Our stores want one lifting eye for all drives. It is a steel ring with a threaded stud for each size of drive. This is the stud for the largest, a slew drive of about 224 kg.

- Drive's face: M20 holes, countersunk to 22 mm, with 35 mm of thread. The face is flat for 18 mm around each hole's centre.
- Ring: S355, 76 mm outside diameter and 22 mm wide. The stud joins it for good at a flat 36.5 mm from its centre, 21 × 22 mm, with a 10–13 mm groove lengthwise.
- Load: the drive hangs on edge from this stud alone, so 2.2 kN pulls at the ring's centre, square to the stud.
- The eye is screwed in by hand for lifting and taken off before the drive goes to work. It must seat firmly on the face.
- One per drive, 500 a year.

Bending decides this stud, because the drive hangs square to it. It is turned from round S355 bar, which welds readily to a ring of the same steel.

The head is 30 mm across and 20 mm high. It covers the ring's flat and leaves a ledge of up to about 4 mm beside it for a fillet weld. Its underside reaches well past the hole's 22 mm countersink, so it bears on the flat face.

The shank is M20 and 30 mm long, so it stops short of the end of the 35 mm thread. Under the head a relief 5 mm long is turned down to 16.5 mm. Without it, the thread's run-out would jam in the hole before the head seats.

That relief is also the weakest section. If the head stands off the face, the relief takes all the bending. The lever from its lower end to the ring's centre is then at least 5 + 20 + 36.5 = 61.5 mm, so the stress is 2,200 × 61.5 / (π × 16.5³ / 32) = 307 MPa. S355 yields at about 350. That is far too close for lifting, and a proof load of 1.5 times would bend the stud.

So the eye may lift only with its head tight on the face. The head then props itself on the face outside the countersink, at least 11 mm from the stud's axis, and the shank is mainly pulled. The lever from the face to the ring's centre is 20 + 36.5 = 56.5 mm, so the pull is 2,200 × 56.5 / 11 = 11.3 kN, or 53 MPa over the relief's 214 mm². The head's slight tilt also bends the relief, by about 53 × 8.25 / 11 = 40 MPa. Together that is about 93 MPa, roughly a quarter of the yield. Before each lift, check that no gap shows under the head, and never turn the eye back to line up the ring. A pull across the ring could unscrew the eye, so line the ring up with the pull by steel shim rings, 20 × 28 mm, under the head. Half a turn is the most it needs, so 1.25 mm of shims is enough. The eye still needs a proof load before use, with its head seated.

CAD program (CadQuery, mm):

```python
"""Eye stud M20. z = 0 is the underside of the head. The stud in use has a round head, and a relief so that it seats."""

import cadquery as cq

EYE_STUDS = {20: (30, 20, -90), 16: (60, 10, 22), 10: (46, 12, 155)}  # thread: length, height of the head, angle on the ring
THREAD_START = 0.7  # chamfer and relief of the studs' threads, by the pitch
EYE_HEXAGONS = {16: 23.8, 10: 17.5}  # heads across the flats: 15/16 and 11/16 inch bar
SCREWS = {6: (1, 10, 5, 6.6, 11), 10: (1.5, 16, 8, 11, 18), 12: (1.75, 18, 10, 13.5, 20), 16: (2, 24, 14, 17.5, 26),
          20: (2.5, 30, 17, 22, 33)}


def shank(d, length, lead_in=0.6):
    return (
        cq.Workplane("XZ")
        .polyline([(0, 0), (d / 2, 0), (d / 2, lead_in - length), (d / 2 - lead_in, -length), (0, -length)])
        .close()
        .revolve(360, (0, 0), (0, 1))
    )


d = 20

(length, height, _), (pitch, head, *_) = EYE_STUDS[d], SCREWS[d]
stud = shank(d, length, THREAD_START * pitch)
if d in EYE_HEXAGONS:
    stud = stud.union(cq.Workplane("XY").polygon(6, EYE_HEXAGONS[d], circumscribed=True).extrude(height))
else:
    relief = cq.Workplane("XY").circle(d / 2).circle(d / 2 - THREAD_START * pitch).extrude(-2 * pitch)
    stud = stud.union(cq.Workplane("XY").circle(head / 2).extrude(height)).cut(relief)

result = stud
```
